Each fin drive of an underwater vehicle needs a lid that closes its gear case against 3 MPa, carries the fin shaft's upper bush and limits the fin's swing. The datum is the case's top face, 108 mm square, with an 86 mm bore and four M5 threads on a 97 mm circle. The 35 mm shaft stands 28 mm out of it. Its bush measures 41 mm outside and is 18.5 mm long, with a 46 x 2 mm flange that faces a 46 mm shaft collar 10 mm below the datum, and brings 3.2 kN of side load. A 6 mm pin, 15 mm below the datum, reaches from the collar to a radius of 35 mm and must stop 37.5° to each side under 60 N m; in mid-swing it points square to one side of the case, midway between two threads. A pinion turns 18.2 mm below the datum, at the opposite side. There the motor's flange lies against the case and stands 5 mm above the datum; on the pin's side the rudders' tail plate does so by 8 mm. 32 a year.

Side load, seals and shaft must share one axis, so spigot, bush seat and seal grooves are turned in one chucking from 6061-T6.

The spigot fills the 86 mm bore with 0.04 mm play and takes the 3.2 kN, so the four M5 screws only hold the cap down, where sea pressure helps them, and keep it from turning at the stops. It ends 17 mm below the datum, 1.2 mm short of the pinion. An O-ring seals it.

The cap's rim is 107 mm across. At 108 mm, as wide as the case, it would touch the motor's flange and the tail plate with no gap, and a few hundredths too much would keep them from seating. 107 mm leaves 0.5 mm on each side, and still carries the screws' heads, which reach 105.5 mm.

A 54 mm neck rises 21 mm and holds two grooves for 2.5 mm O-rings, squeezed about 14% on the shaft, the second behind the first. It leaves 7.4 mm of metal outside the grooves.

The stop is a notch milled in the spigot's skirt, so it needs no extra part. Its flanks are offset by the pin's radius and lie along the pin at 37.5°. At 60 N m and a mean radius of 30 mm they take 2 kN.

The part in build123d (millimetres):

```python
"""Bearing cap. Z runs out along the shaft; the datum, the case's top face, lies at z = 40. The stop notch faces -X."""

import math
from typing import NamedTuple
from build123d import *

EDGE = 0.5  # lead-in chamfer
PILOT_PLAY = 0.04  # off a spigot's diameter
GLAND = 2
GLAND_WIDTH = 3.3
DOWEL_D = 6
CLEARANCE = {2.5: 2.7, 3: 3.4, 4: 4.5, 5: 5.5, 6: 6.6, 8: 9, 12: 13.5, 16: 17.5}  # ISO 273
DRILL_POINT = 118


class Arc(NamedTuple):
    """A corner of a section that is reached along an arc; a positive radius turns left."""

    r: float
    z: float
    radius: float


class Groove(NamedTuple):
    """A turned groove: the radii of its root and mouth, and its two flanks."""

    root: float
    mouth: float
    z0: float
    z1: float


class Holes(NamedTuple):
    """Equal holes. Each place lies on the face, with Z pointing out of the metal."""

    places: list
    d: float
    depth: float
    blind: bool = False
    tap: float = 0
    pitch: float = 0
    thread: float = 0
    sink: float = 0
    seat: tuple = ()
    ream: bool = False
    flat: bool = False


def clear(places, size, depth):
    return Holes(places, CLEARANCE[size], depth)


def seal_groove(bore, middle):
    return Groove(bore / 2 - GLAND, bore / 2, middle - GLAND_WIDTH / 2, middle + GLAND_WIDTH / 2)


def polar(r, angle):
    return r * math.cos(math.radians(angle)), r * math.sin(math.radians(angle))


def facing(point, way):
    """A place whose Z points that way."""
    return Location(Plane(point, x_dir=(1, 0, 0), z_dir=way) if abs(way[0]) < 1e-9 else Plane(point, z_dir=way))


def on_face(points, z, way=1):
    return [facing((x, y, z), (0, 0, way)) for x, y in points]


def on_circle(r, angles, z, way=1):
    return on_face([polar(r, a) for a in angles], z, way)


CROSS = (45, 135, 225, 315)
STOP_ANGLE = 37.5
CASE = 108
CASE_TOP = 40
CASE_SIDE = CASE / 2
RIM_R = CASE_SIDE - 0.5  # clears the motor's flange and the tail plate, which lie against the case
CAVITY_D = 86
UPPER_JOURNAL = 35
UPPER_SEAT = 41
BUSH_FLANGE = 2
COLLAR_Z = (20, 30)
SKIRT_Z, SKIRT_D, CAP_TOP, UPPER_BUSH_TOP, NECK_D, NECK_TOP = 23, 50, 47, 49, 54, 61
CAP_SEAT = COLLAR_Z[1] + BUSH_FLANGE
SHAFT_SEALS, SHAFT_GLAND, SHAFT_GAP = (52.4, 57.4), 2.1, 0.15
CAP_SEAL, CAP_SCREW_R = 35, 48.5
BEARING_CAP = [
    (SKIRT_D / 2, SKIRT_Z, EDGE), ((CAVITY_D - PILOT_PLAY) / 2, SKIRT_Z, 1), ((CAVITY_D - PILOT_PLAY) / 2, CASE_TOP),
    (RIM_R, CASE_TOP, EDGE), (RIM_R, CAP_TOP, EDGE), (NECK_D / 2, CAP_TOP), (NECK_D / 2, NECK_TOP, 2),
    (UPPER_JOURNAL / 2 + SHAFT_GAP, NECK_TOP, EDGE), (UPPER_JOURNAL / 2 + SHAFT_GAP, UPPER_BUSH_TOP),
    (UPPER_SEAT / 2, UPPER_BUSH_TOP), (UPPER_SEAT / 2, CAP_SEAT, EDGE), (SKIRT_D / 2, CAP_SEAT),
]
BEARING_CAP_GROOVES = [
    seal_groove(CAVITY_D, CAP_SEAL),
    *(Groove(UPPER_JOURNAL / 2 + SHAFT_GLAND, UPPER_JOURNAL / 2, z - GLAND_WIDTH / 2, z + GLAND_WIDTH / 2) for z in SHAFT_SEALS),
]
BEARING_CAP_HOLES = [clear(on_circle(CAP_SCREW_R, CROSS, CAP_TOP), 5, CAP_TOP - CASE_TOP)]
STOP_NOTCH_TOP = COLLAR_Z[1]
STOP_APEX = DOWEL_D / 2 / math.sin(math.radians(STOP_ANGLE))
STOP_NOTCH = [(STOP_APEX, 0), *((STOP_APEX - x, y) for x, y in (polar(CAVITY_D, a) for a in (STOP_ANGLE, -STOP_ANGLE)))]


def chamfered(section):
    """A section's corners as (r, z, radius of the arc that reaches it), with its chamfers cut."""
    out = []
    for before, corner, after in zip(section[-1:] + section[:-1], section, section[1:] + section[:1]):
        if isinstance(corner, Arc):
            out.append(tuple(corner))
        elif len(corner) == 2:
            out.append((*corner, 0))
        else:
            for other in (before, after):
                share = corner[2] / math.dist(corner[:2], other[:2])
                out.append((corner[0] + (other[0] - corner[0]) * share, corner[1] + (other[1] - corner[1]) * share, 0))
    return out


def section_sketch(section, grooves=()):
    points = chamfered(section)
    with BuildSketch(Plane.XZ) as sketch:
        with BuildLine():
            for start, end in zip(points[-1:] + points[:-1], points):
                if end[2]:
                    RadiusArc(start[:2], end[:2], -end[2])
                else:
                    Line(start[:2], end[:2])
        make_face()
        for groove in grooves:
            with Locations(((groove.root + groove.mouth) / 2, (groove.z0 + groove.z1) / 2)):
                Rectangle(abs(groove.mouth - groove.root), groove.z1 - groove.z0, mode=Mode.SUBTRACT)
    return sketch.sketch


def turn(section, grooves=(), mode=Mode.ADD):
    """Revolves a section about Z in the part being built."""
    revolve(section_sketch(section, grooves), Axis.Z, mode=mode)


def drill(patterns):
    """Cuts patterns of holes in the part being built. Threads are plain, at their major diameter."""
    for holes in patterns:
        r = holes.d / 2
        if holes.sink:
            mouth = [(holes.sink / 2 + 2, 2), (r, r - holes.sink / 2)]
        elif holes.seat:
            mouth = [(holes.seat[0] / 2, 1), (holes.seat[0] / 2, -holes.seat[1]), (r, -holes.seat[1])]
        elif holes.tap:
            mouth = [(holes.tap / 2, 2), (holes.tap / 2, -holes.thread), *[(r, -holes.thread)] * holes.blind]
        else:
            mouth = [(r, 0.4)]
        point = (holes.blind and not holes.flat) * r / math.tan(math.radians(DRILL_POINT / 2))
        bottom = [(r, -holes.depth)] * (holes.blind or not holes.tap) + [(0, -holes.depth - point)]
        with BuildPart() as cutter:
            turn([(0, mouth[0][1]), *mouth, *bottom])
        add([place * cutter.part.solid() for place in holes.places], mode=Mode.SUBTRACT)


with BuildPart() as cap:
    turn(BEARING_CAP, BEARING_CAP_GROOVES)
    drill(BEARING_CAP_HOLES)
    with BuildSketch(Plane.XY.offset(STOP_NOTCH_TOP)):  # the stop pin swings in this notch
        Polygon(*STOP_NOTCH, align=None)
    extrude(amount=STOP_NOTCH_TOP - SKIRT_Z + 1, dir=(0, 0, -1), mode=Mode.SUBTRACT)

result = cap.part
```
